A small air engine has cylinders that rock 18° each way about their closed end and so work their own valves. The piston must be visible. Lengths run from the rocking axis toward the open end.
- Frames: 4.7 mm bearing bores on both sides, whose faces are 8 mm from the cylinder's axis.
- Piston: a rubber cup for a 7 mm bore, travelling from 3.3 to 29.3 mm.
- Crank ring: slides outside, with an 11.2 mm opening and two opposite slots 1.35 mm wide, 7.8 mm deep from the axis, in line with the bearings. Its slotted part begins at 18.3 mm at one end of the stroke and at 44.3 at the other. It must never roll.
- Valve fork: slots for 2.5 mm pins, 25 mm from the rocking axis and 103° from the cylinder's; its cheeks are 4.7 mm apart.
- Air: 3 bar, by a 4 × 2 mm silicone hose at the closed end.
- 100,000 a year.

Clear polycarbonate shows the piston and is tough enough for the thin pins. One polished core forms the whole bore, so no seam crosses the cup's path. The bore is 7.0 mm at the closed end and widens by 0.55° a side so that the core can leave; the cup's lip follows it.

Pressure asks little: 0.3 × 3.5 / 1.2 = 0.9 MPa in a 1.2 mm wall.

Two rails 1.2 mm wide at their crests fit the ring's slots. The barrel ends at 47 mm, but the rails narrow from 46.4 mm on to lead the ring in, so 2.1 mm of rail at full width still lies in the slotted part when the ring is furthest out. That keeps the ring from rolling over the whole stroke.

The trunnions are about 4.4 mm across and hollow, with shoulders 0.2 mm from the frames. A flat arm carries a pin on each side for the fork. The barbed hose nipple lies on the axis at the closed end, close to the rocking axis, so the hose moves little.

CAD program (build123d, mm):

```python
"""Cylinder."""

from math import atan2, cos, radians, sin, tan
from build123d import *

def polar(centre, radius, angle):
    return (centre[0] + radius * cos(radians(angle)), centre[1] + radius * sin(radians(angle)))


def swung(origin, angle, point):
    """A point of a link whose origin and angle are given."""
    return polar(polar(origin, point[0], angle), point[1], angle + 90)


DRAFT = 0.6
LEAD_IN = 0.3
BORE, BORE_END, CYLINDER_L, CYLINDER_WALL = 7, 2.4, 47, 1.2
TRUNNION_D, TRUNNION_SHOULDER, TRUNNION_END, CYLINDER_NIPPLE = 4.4, 7.8, 13, -9
LEVER, LEVER_ANGLE, LEVER_PIN_D = 25, -103, 2.5
GUIDE_W = 1.2
GUIDE_R = 7.3
GUIDE_START = 12
PORT_D = 1.1
NIPPLE_D = 3.6
NIPPLE_L = 5
NOSE_D, NOSE_L, BARB_D, BARB_AT, SHANK_D = 1.9, 1.6, 3.7, 1.9, 3.15


def outline(points, z=0, inset=0):
    """The sketch through corners (x, y) or (x, y, radius) at height z, set in by inset."""
    corners = [Vector(p[0], p[1], z) for p in points]
    hand = 1 if sum(a.cross(b).Z for a, b in zip(corners, corners[1:] + corners[:1])) > 0 else -1
    bends = []
    for k, point in enumerate(points):
        come, go = (corners[k] - corners[k - 1]).normalized(), (corners[(k + 1) % len(points)] - corners[k]).normalized()
        turn = atan2(come.cross(go).Z, come.dot(go))
        corner = corners[k] + Vector(0, 0, hand).cross(come + go) * (inset / (1 + come.dot(go)))
        radius = max(point[2] - inset * (1 if turn * hand > 0 else -1), 0.2) if len(point) > 2 else 0
        run = radius * tan(abs(turn) / 2)
        crown = corner + (go - come).normalized() * (radius / cos(turn / 2) - radius) if radius else corner
        bends.append((corner - come * run, crown, corner + go * run, radius))
    edges = []
    for (start, crown, end, radius), following in zip(bends, bends[1:] + bends[:1]):
        edges += [Edge.make_three_point_arc(start, crown, end)] if radius else []
        edges.append(Edge.make_line(end, following[0]))
    return Face(Wire(edges))


def taper(length, draft=DRAFT):
    return abs(length) * tan(radians(draft))


def pad(points, z0, z1, inset=0, draft=DRAFT, edge=0, mode=Mode.ADD):
    """A prism that narrows from z0 to z1; edge rounds its far rim."""
    solid = Solid.make_loft([outline(points, z, inset + taper(z - z0, draft)).outer_wire() for z in (z0, z1)], ruled=True)
    if edge:
        solid = solid.fillet(edge, solid.edges().group_by(Axis.Z)[-1 if z1 > z0 else 0])
    if mode != Mode.PRIVATE:
        add(solid, mode=mode)
    return solid


def turned(profile, at=(0, 0, 0), way=(0, 0, 1), mode=Mode.ADD):
    """A body of revolution from its half section (radius, length)."""
    with BuildPart(mode=Mode.PRIVATE) as body:
        revolve(Plane.XZ * outline(profile), Axis.Z)
    solid = Plane(at, z_dir=way).location * body.part.solid()
    if mode != Mode.PRIVATE:
        add(solid, mode=mode)
    return solid


def boss(at, d, z0, z1, draft=DRAFT, lead=0, mode=Mode.ADD):
    """A round boss, d across at z0, that narrows to z1; lead chamfers its end."""
    tip, back = d / 2 - taper(z1 - z0, draft), lead if z1 > z0 else -lead
    end = [(tip, z1 - back), (tip - lead, z1)] if lead else [(tip, z1)]
    return turned([(0, z0), (d / 2, z0), *end, (0, z1)], (at[0], at[1], 0), mode=mode)


def hole(at, d, z0, z1, draft=0, lead=0):
    """A cored hole, d across at its mouth z0; lead chamfers the mouth."""
    mouth = [(d / 2 + lead, z0), (d / 2, z0 + (lead if z1 > z0 else -lead))] if lead else [(d / 2, z0)]
    turned([(0, z0), *mouth, (d / 2 - taper(z1 - z0, draft), z1), (0, z1)], (at[0], at[1], 0), mode=Mode.SUBTRACT)


def rod(at, way, d, start, end, mode=Mode.ADD):
    return turned([(0, start), (d / 2, start), (d / 2, end), (0, end)], at, way, mode)


def barb(grow=0):
    """Half section (radius, length back from the tip) of a nipple, from its nose to its shoulder."""
    return [(d / 2 + grow, back) for d, back in ((NOSE_D, 0), (BARB_D, NOSE_L), (BARB_D, BARB_AT), (SHANK_D, BARB_AT + 0.1), (SHANK_D, NIPPLE_L))]


def nipple(at, way, start, end):
    ahead = 1 if end > start else -1
    turned([(0, end), *((r, end - ahead * back) for r, back in barb()), (NIPPLE_D / 2, end - ahead * (NIPPLE_L + 0.05)), (NIPPLE_D / 2, start), (0, start)], at, way)


X = (1, 0, 0)
ORIGIN = (0, 0, 0)


def mouth(r, at, way=1):
    return [(r, at - way * 2 * LEAD_IN), (r + LEAD_IN, at), (0, at)]


CYLINDER_MOUTH = BORE / 2 + taper(CYLINDER_L - BORE_END, 0.55)
CYLINDER_ROOM = [(0, BORE_END), (BORE / 2, BORE_END), *mouth(CYLINDER_MOUTH, CYLINDER_L)]

tip = polar((0, 0), LEVER, LEVER_ANGLE)
arm = [swung((0, 0), LEVER_ANGLE, p) for p in ((2, -3), (LEVER, -2.2), (LEVER, 2.2), (12, 3.4), (2, 8))]
half = GUIDE_W / 2 + taper(GUIDE_R - BORE / 2)
rail = [(x, side * y) for side in (-1, 1) for x, y in ((GUIDE_START, half), (CYLINDER_L - 0.6, half), (CYLINDER_L - 0.05, half - 0.2))[::-side]]
with BuildPart() as cylinder:
    turned([(0, -3.2), (2.4, -3.2), (BORE / 2 + CYLINDER_WALL, 0.5), (CYLINDER_MOUTH + CYLINDER_WALL, CYLINDER_L), (0, CYLINDER_L)], way=X)
    nipple(ORIGIN, X, -3, CYLINDER_NIPPLE)
    for way in (-1, 1):
        pad(arm, 0, 2 * way)
        pad(rail, BORE / 2 * way, GUIDE_R * way)
        boss(tip, 4.6, 0, 2 * way)
        boss(tip, LEVER_PIN_D, 0, 4.3 * way, lead=0.3)
        boss((0, 0), 6.2, 0, TRUNNION_SHOULDER * way)
        boss((0, 0), TRUNNION_D + 0.1, TRUNNION_SHOULDER * way, TRUNNION_END * way, lead=0.25)
        hole((0, 0), 2, TRUNNION_END * way, 2.4 * way, DRAFT)
    turned(CYLINDER_ROOM, way=X, mode=Mode.SUBTRACT)
    rod(ORIGIN, X, PORT_D, CYLINDER_NIPPLE, BORE_END, Mode.SUBTRACT)

result = cylinder.part
```
